- A 9 V block battery rides in a spring clip behind the head frame of a hanging robot. This piece joins the clip to the frame and holds it off.
- Datum: back face of the frame (clear acrylic, 6 mm), middle of its widest line; z up.
- Clip: flat side 14 mm along the battery and 9 mm across, centred near (−11, 34). The battery leans 57° from upright, toward +x.
- A hanging wire leaves a Ø6.5 hole at (0, 31.5) and runs up between frame and battery, up to 3 mm behind the datum.
- A Ø9.5 hole at (−21, 25) must also stay open.
- The piece may stand a little past the frame's rim.
- Load: 50 g, gentle swinging. 5 a year.

The wire sets the thickness: it needs 3 mm behind the frame, and the battery mustn't rub on it. A 6 mm block leaves as much again.

The frame is acrylic, so I make the block of acrylic too. The two can be cemented into one piece without screws near the rim, and the block can be cut by laser from an offcut of the frame's own sheet.

Its face is 14 mm long, the clip's full length, and 7 mm wide. Set at the battery's lean it passes between the two holes with a little over 1 mm to each. The corners have a 1 mm radius. The load is no issue: 0.5 N on about 90 mm² of joint.

CAD program (OpenSCAD, mm):

```openscad
// Battery block. Cemented to the head frame's back; it carries the battery's clip clear of the hanging line.
//
// Drawn flat about its own middle, not from the frame's datum: x runs across the battery, y along it
// and z through the thickness, from the clip (z = 0) to the frame.

$fn = 96;

THICK = 6;
CORNER_R = 1;
CRADLE_W = 14;
BLOCK_W = 7;

linear_extrude(THICK)
    offset(r = CORNER_R)
        square([BLOCK_W - 2 * CORNER_R, CRADLE_W - 2 * CORNER_R], center = true);
```
